- Carries the motor of an underwater pump, closes the dry room round the shaft, and takes the motor's heat to the water.
- Datum: shaft axis, z 0 at the pump's ceiling, z up into the dry room.
- Motor: 35.8 mm across, face at z 14.5, pilot boss 13 × 4.5 mm, two M3 threads at x ±12.5, shaft 3.175 mm.
- Plastic floor: bore of 18.7 mm up to z 8.5; three posts for 2.2 mm screws at radius 20.5 (90°, 210°, 330°), tops at z 11.5.
- Two shaft seals, 10 mm outside and 4 mm high each, with grease between.
- A battery stands 24 mm from the axis.
- Heat: 7.1 W, into water of up to 35 °C. Pressure 0.03 MPa.
- 50,000 a year.

Heat rules out plastic. Through an aluminium plug 11.5 mm long with about 190 mm² of section, 7.1 W need only 0.36 K/W × 7.1 = 2.6 K; ABS conducts several hundred times worse.

The part is round, so it is turned from 6061 bar and anodised against pool water. Motor pilot, seal seat and motor face are cut in one chucking, which keeps the seals concentric with the shaft.

The 18.5 mm plug ends flush with the pump's ceiling, where the water wets it. A groove 16.3 mm in diameter and 2 mm wide holds a 1.5 mm O-ring, squeezed 20% in the floor's bore. Both shaft seals are pressed into a seat of their nominal size, 10 mm H8. A rubber-covered seal sold as 10 mm is already made 0.15 to 0.3 mm larger for its press fit; a seat 0.3 mm under size would squeeze it by 0.45 to 0.6 mm, which can shear its rubber and distort its lip.

The flange, 46 mm across, clears the battery by 1 mm. Its middle is 3 mm thick under the motor. Both M3 screws enter from its underside, outside the plug, so they stay in the dry room and need no seals.

The part in FreeCAD (millimetres):

```python
"""Motor mount. The motor is screwed on it with heat-sink paste, both screws within the dry room. Its plug's end is wetted by the pump.
Drawn where it stands in the robot: the pump's ceiling, z 0 in the brief, lies here at z 150.5."""

import FreeCAD as App
import Part
from FreeCAD import Vector
import math

SMALL_CLEAR = 2.5
SHELL_Z = 153
CEILING_Z = SHELL_Z - 2.5
MOTOR_Z = 165
MOTOR_D = 35.8
MOTOR_BOSS = (13, 4.5)
MOTOR_SCREW_X = 12.5
SHAFT_SEAL = (10, 4, 152.2)  # outside, high, z of the lower of two; the seat is bored to the same 10, H8, as the seals bring their own press allowance
MOUNT_R, MOUNT_Z, MOUNT_RIM, MOUNT_THROAT = 23, MOTOR_Z - 3, 2, 7.5  # flange: radius, underside, thick at its rim; bore under the seals
MOUNT_SCREWS, MOTOR_SCREW_CLEAR = [(20.5, a) for a in (90, 210, 330)], 3.4  # radius, angle
MOUNT_RING, MOUNT_GLAND, MOUNT_RING_Z = (16, 1.5), (1.2, 2), 155  # O-ring round its plug, squeezed 20%; gland: deep, wide
MOUNT_BORE, MOUNT_GROOVE = sum(MOUNT_RING) + MOUNT_GLAND[0], sum(MOUNT_RING) - MOUNT_GLAND[0]
MOUNT_PLUG = MOUNT_BORE - 0.2


def polar(r, degrees):
    return r * math.cos(math.radians(degrees)), r * math.sin(math.radians(degrees))


def sides(*spots):
    """Each spot, right and left."""
    return [(s * x, y) for x, y in spots for s in (1, -1)]


def drilled(spots, d, z0, z1):
    return [Part.makeCylinder(d / 2, z1 - z0, Vector(x, y, z0)) for x, y in spots]


seal, high, seal_z = SHAFT_SEAL
plug, groove, half = MOUNT_PLUG / 2, MOUNT_GROOVE / 2, MOUNT_GLAND[1] / 2
pilot, seat, throat, step = MOTOR_BOSS[0] / 2 + 0.05, seal / 2, MOUNT_THROAT / 2, seal_z + 2 * high
profile = [(throat, CEILING_Z), (plug - 0.5, CEILING_Z), (plug, CEILING_Z + 0.5),
           (plug, MOUNT_RING_Z - half), (groove, MOUNT_RING_Z - half), (groove, MOUNT_RING_Z + half), (plug, MOUNT_RING_Z + half),
           (plug, MOUNT_Z), (MOUNT_R, MOUNT_Z), (MOUNT_R, MOUNT_Z + MOUNT_RIM), (MOTOR_D / 2, MOUNT_Z + MOUNT_RIM), (MOTOR_D / 2, MOTOR_Z),
           (pilot + 0.4, MOTOR_Z), (pilot, MOTOR_Z - 0.4), (pilot, step), (seat + 0.3, step), (seat, step - 0.8), (seat, seal_z), (throat, seal_z)]
wire = Part.makePolygon([Vector(x, 0, z) for x, z in profile + profile[:1]])
mount = Part.Face(wire).revolve(Vector(0, 0, 0), Vector(0, 0, 1), 360)
mount = mount.cut(drilled(sides((MOTOR_SCREW_X, 0)), MOTOR_SCREW_CLEAR, MOUNT_Z, MOTOR_Z))
mount = mount.cut(drilled([polar(*spot) for spot in MOUNT_SCREWS], SMALL_CLEAR, MOUNT_Z, MOTOR_Z))

result = mount
Part.show(result)
```
